The cover keeps rain, spray and the washing hose off the electronics in a drone's nose.

Datum: the rotor square's centre on the ground; x aft, z up, mm.

- Four M4 spacers, each with an M4 stud 7 mm long on top, end under the cover at (−328, ±112, 642) and (−482, ±112, 627).
- The deck below: z 560 to 562, y ±180.5, front edge x −541.
- Side beams: tops z 600, outer faces y ±180, front ends x −428. The cover sits over them.
- Arm hinges stand at the beams' outer faces, aft of x −340. Their tops climb toward the rear: z 607 at x −338, 611 at x −313, 629 at x −218.
- The battery socket's front face is at x −312. Two 9 mm leads leave it at y ±48, z 613.
- Leads inside reach z 635.
- Closed-cell foam seals the cover. A strip 4 mm thick, glued inside its edge, presses on the deck and the beams. A sheet 8 mm thick, on the front of the socket and of the crossbeam under it, fills the gap there and the room round the leads.
- Blades sweep circles of 711 mm radius about (−806, ±806); stay outside them in plan.
- Full sun; removable for service. 400 a year.

A formed sheet would be cheaper to tool, but its screw bosses would have to be glued in, four to a cover. So the cover is injection moulded in ASA, which keeps its strength in sunlight. The wall is 2.5 mm and the sides lean 1.5° for the mould.

Four bosses inside take M4 threaded inserts and land on the spacers. The screws come from under the deck, so the roof has no holes to leak.

In plan the sides run at y = ±186 to x = −450, then taper to the tip at x = −546. The corner at −450 is 715 mm from the rotor's axis, 4 mm outside the blades' circle.

The rim hangs to z = 547, 13 mm below the deck's underside, so water drips off outside; it rises to z = 560 at the tip, level with the underside, and there the foam has to keep water from the deck's edge. The rear is cut back 1 mm above the beams, to z = 614 over the hinges, and in a notch up to z = 622 for the socket's leads. The foam closes these gaps. The roof slopes to shed water and carries a raised ridge along the middle.

The model, in CadQuery:

```python
"""Nose cover."""

from functools import cache
from math import radians, tan
import cadquery as cq

ARM_Z = 565
FRONT, REAR, LEFT, RIGHT = -1, 1, -1, 1
TANK_X = 56
CROSSBEAM_X = {FRONT: TANK_X - 343, REAR: TANK_X + 343}
BEAM_L = 856
BEAM_H = 70
BEAM_Y = 180
BEAM_TOP = ARM_Z + BEAM_H / 2
SOCKET_SIZE = (50, 124, 29)
SOCKET_LEAD_Y = 48
COVER_WALL, COVER_Y, DECK_T = 2.5, 186, 2
NOSE_BACK, NOSE_BREAK, NOSE_TIP, NOSE_TIP_Y = -313, -450, -546, 128
NOSE_RIM, NOSE_CHIN, NOSE_EAVE, NOSE_RIDGE, NOSE_RIDGE_Y = 547, 560, 634, 692, 55
ROOF_SLOPE, NOSE_DROP, RIDGE_SLOPE = 0.41, 0.55, 0.8
DECK_Z = {FRONT: 560, REAR: 544}
LONG_SPACER, SHORT_SPACER = 80, 65
COVER_POSTS = {FRONT: [(-328, 112, LONG_SPACER), (-482, 112, SHORT_SPACER)], REAR: [(441, 88, LONG_SPACER), (506, 116, SHORT_SPACER)]}
UP, DOWN = (0, 0, 1), (0, 0, -1)


def rounded_block(facets, radius, inset=0):
    """The convex body behind facets (point, outward normal), every edge rounded; with inset, the room inside a wall so thick."""
    core = cq.Workplane("XY").box(2000, 2000, 2000)
    for point, normal in facets:
        beyond = cq.Workplane(cq.Plane(point, normal=normal)).workplane(offset=-radius).rect(6000, 6000).extrude(4000)
        core = core.cut(beyond)
    grown = core.solids().val().shell([], radius - inset)
    skin = max(grown.Shells(), key=lambda s: s.Area())
    return cq.Workplane(obj=cq.Solid.makeSolid(skin))


def mirrored(facets, *axes):
    """The facets with their mirror images along the axes given (0 x, 1 y, 2 z)."""
    for k in axes:
        flip = lambda v: tuple(-c if i == k else c for i, c in enumerate(v))
        facets = facets + [(flip(p), flip(n)) for p, n in facets if n[k]]
    return facets


LEAN = tan(radians(1.5))
INSERT_D, INSERT_L = 5, 8
LEAD_NOTCH_Y = SOCKET_LEAD_Y + 7
LEAD_NOTCH_TOP = BEAM_TOP + 22


@cache
def nose_body(wall):
    cheek = (NOSE_TIP_Y - COVER_Y) / (NOSE_BREAK - NOSE_TIP)
    eave = (NOSE_BREAK, COVER_Y - 2, NOSE_EAVE)
    ridge = (NOSE_BREAK, NOSE_RIDGE_Y, NOSE_RIDGE)
    ends = [((NOSE_BACK, 0, BEAM_TOP), (1, 0, LEAN)), ((NOSE_TIP, 0, NOSE_CHIN), (-1, 0, LEAN))]
    hood = [((0, 0, NOSE_RIM - 40), DOWN), ((0, COVER_Y, NOSE_RIM), (0, 1, LEAN)), ((NOSE_BREAK, COVER_Y, NOSE_RIM), (cheek, 1, 1.2 * LEAN)), (eave, (0, ROOF_SLOPE, 1)), (eave, (-NOSE_DROP, ROOF_SLOPE, 1)), ((0, 0, NOSE_RIDGE - 8), UP), ((NOSE_BREAK, 0, NOSE_RIDGE - 8), (-NOSE_DROP, 0, 1))]
    crest = [((0, 0, NOSE_CHIN + 5), DOWN), ((0, 95, 0), (0, 1, 0)), (ridge, UP), (ridge, (-NOSE_DROP, 0, 1)), (ridge, (0, RIDGE_SLOPE, 1)), (ridge, (-NOSE_DROP, RIDGE_SLOPE, 1))]
    return rounded_block(mirrored(hood + ends, 1), 8, wall).union(rounded_block(mirrored(crest + ends, 1), 8, wall))


def cover_posts(end):
    return [cq.Vector(x, side * y, DECK_Z[end] + DECK_T + length) for x, y, length in COVER_POSTS[end] for side in (LEFT, RIGHT)]


def cover_shell(end, body):
    """The shell with its bosses, cut back to clear beams, crossbeam and the socket's leads."""
    shell = body(0).cut(body(COVER_WALL))
    for at in cover_posts(end):
        boss = cq.Workplane(obj=cq.Solid.makeCone(4.6, 5.4, 40, at))
        shell = shell.union(boss.intersect(body(COVER_WALL / 2)))
        bore = cq.Workplane(obj=cq.Solid.makeCylinder(INSERT_D / 2, INSERT_L, at)).union(cq.Workplane(obj=cq.Solid.makeCone(INSERT_D / 2, 2, 40, at)))
        shell = shell.cut(bore.intersect(body(COVER_WALL)))
    x = end * (BEAM_L / 2 + 1)
    beams = (
        cq.Workplane("XZ")
        .polyline([(x + end * 2.5, 500), (x, BEAM_TOP + 1), (0, BEAM_TOP + 1), (0, 500)])
        .close()
        .extrude(COVER_Y + 5, both=True)
        .edges("|Y and >Z")
        .edges("<X" if end == FRONT else ">X")
        .fillet(2)
    )
    face = CROSSBEAM_X[end] + end * SOCKET_SIZE[0] / 2
    notch = (
        cq.Workplane("YZ")
        .workplane(offset=face)
        .polyline([(-LEAD_NOTCH_Y - 1, BEAM_TOP), (LEAD_NOTCH_Y + 1, BEAM_TOP), (LEAD_NOTCH_Y, LEAD_NOTCH_TOP), (-LEAD_NOTCH_Y, LEAD_NOTCH_TOP)])
        .close()
        .extrude(6, both=True)
        .edges("|X and >Z")
        .fillet(5)
    )
    return shell.cut(beams).cut(notch)


cover = cover_shell(FRONT, nose_body)
for side in (LEFT, RIGHT):
    over_fork = (
        cq.Workplane("XZ")
        .workplane(offset=side * BEAM_Y)
        .polyline([(NOSE_BACK - 30, BEAM_TOP), (NOSE_BACK - 26, BEAM_TOP + 14), (NOSE_BACK + 5, BEAM_TOP + 14), (NOSE_BACK + 5, BEAM_TOP)])
        .close()
        .extrude(10, both=True)
        .edges("|Y and >Z")
        .edges("<X")
        .fillet(3)
    )
    cover = cover.cut(over_fork)
below_rim = (
    cq.Workplane("XZ")
    .polyline([(NOSE_TIP - 10, NOSE_CHIN + 2), (NOSE_BREAK - 25, NOSE_RIM), (NOSE_BACK, NOSE_RIM), (NOSE_BACK, 450), (NOSE_TIP - 10, 450)])
    .close()
    .extrude(COVER_Y + 5, both=True)
)
cover = cover.cut(below_rim)

result = cover
```
